We need the base of a stick-on cable lock, 200,000 a year. Its back is glued to a door. Its front closes the lock's ABS housing for good and carries the latch slider. Indoor use.

Datum: centre of the front face, z up.

- Housing foot: 20.5 mm wide, y −20 to +20, one end round (−y), the other with 7 mm corners. There is a gate stub under the foot's left wall, between x −10.25 and −8.45, at y 5.
- Slider: flat strip 13.2 mm wide, moving along y, underside at z 1.1. Left of x −0.7 it ends at y −1.6.
- A peg reaches down to z 0.7 and sweeps x −1.3 to 4.3, y −14.8 to −9.2.
- A 3.2 mm spring lies along y at x 3, centre z 1.6, from y −2.9 to 6.6.
- The zinc lock body stands on the front face, inside the housing. Its feet keep clear of x −6.9 to 6.9 up to y −1.3, and of x −2.7 to 6.9 up to y 12. Between the feet, its post for the spring's end hangs down to z 0.2, at x 1.6 to 4.4, y −3.9 to −2.9.

A 200 N tug on the lock must reach the adhesive, which wants at least 30 cm². The flat area on the door is 65 × 75 mm.

The plate has to weld to an ABS housing, so it is injection-moulded ABS too. At 54.5 × 65.5 mm it has about 35 cm² of flat back and stays inside the area on the door. It is 2.5 mm thick, with 1° of draft and rounded edges.

A rim 2.5 mm high stands round the housing's foot with 0.15 mm of play a side. It locates the foot for the weld and backs it against a sideways tug.

The slider runs on three rails, 1.4 mm wide and 1.1 mm high, which touch it less than a full floor would. Their places follow from what moves there. The middle rail starts at y −8, clear of the peg. The middle and right rails leave the spring's lane open between them. The left one stops at y −2, just short of the slider's end on that side.

A well 0.9 mm deep takes the housing's gate stub, so that it can't hold the foot off the weld. It leaves 1.6 mm of plate.

The model, in CadQuery:

```python
"""Lock plate. Also the housing's back cover: the lock body stands on it, and the slider runs on its three rails."""

import cadquery as cq

PLATE_W, PLATE_L, PLATE_T, PLATE_R, PLATE_EDGE = 54.5, 65.5, 2.5, 8.5, 1.2
RIM_T, RIM_H, RIM_EDGE, RIM_FOOT = 1.8, 2.5, 1.2, 0.5
RIB = 1.4
DRAFT = 1
CORE_DRAFT = 0.6
GATE_Y, WELL_W, WELL_DEPTH = 5, 3.5, 0.9  # the well takes the housing's gate stub
NEST = 0.15
HOUSING_W = 20.5
HOUSING_L = 40
HOUSING_R = 7
SLIDER_Z = 1.1
RAILS = [(-5.7, -14, -2), (0.3, -8, 11.5), (5.7, -14, 11.5)]  # the slider's bed: x, and y from and to
ROUND_Y = (HOUSING_W - HOUSING_L) / 2
LOW, AHEAD = (True, True, False), (True, False, False)


def housing_outline(grow=0):
    side, top, corner = HOUSING_W / 2 + grow, HOUSING_L / 2 + grow, HOUSING_R + grow
    return (
        cq.Workplane("XY")
        .moveTo(-side, ROUND_Y)
        .threePointArc((0, ROUND_Y - side), (side, ROUND_Y))
        .lineTo(side, top - corner)
        .tangentArcPoint((side - corner, top), relative=False)
        .lineTo(corner - side, top)
        .tangentArcPoint((-side, top - corner), relative=False)
        .close()
    )


def rimmed_plate(rim):
    outline = cq.Sketch().rect(PLATE_W, PLATE_L).vertices().fillet(PLATE_R).reset()
    plate = (
        cq.Workplane("XY", origin=(0, 0, -PLATE_T))
        .placeSketch(outline)
        .extrude(PLATE_T, taper=DRAFT)
        .faces(">Z").edges().fillet(PLATE_EDGE)
        .union(rim)
        .faces(">Z").edges().fillet(RIM_EDGE)
    )
    # the foot of the rim, on the plate's top face
    x, y = HOUSING_W / 2 + RIM_T + 1, HOUSING_L / 2 + RIM_T + 1
    foot = cq.selectors.BoxSelector((-x, -y, -0.1), (x, y, 0.1), boundingbox=True)
    return plate.edges(foot).fillet(RIM_FOOT)


rim = housing_outline(RIM_T).extrude(RIM_H, taper=DRAFT)
plate = rimmed_plate(rim).cut(housing_outline(NEST).extrude(RIM_H, taper=-CORE_DRAFT))
for x, start, end in RAILS:
    plate = plate.union(
        cq.Workplane("XY").box(RIB, end - start, SLIDER_Z, centered=AHEAD).translate((x, start, 0))
    )
plate = plate.cut(
    cq.Workplane("XY")
    .box(WELL_W, WELL_W, WELL_DEPTH, centered=LOW)
    .translate(((WELL_W - HOUSING_W) / 2 - NEST, GATE_Y, -WELL_DEPTH))
)

result = plate
```
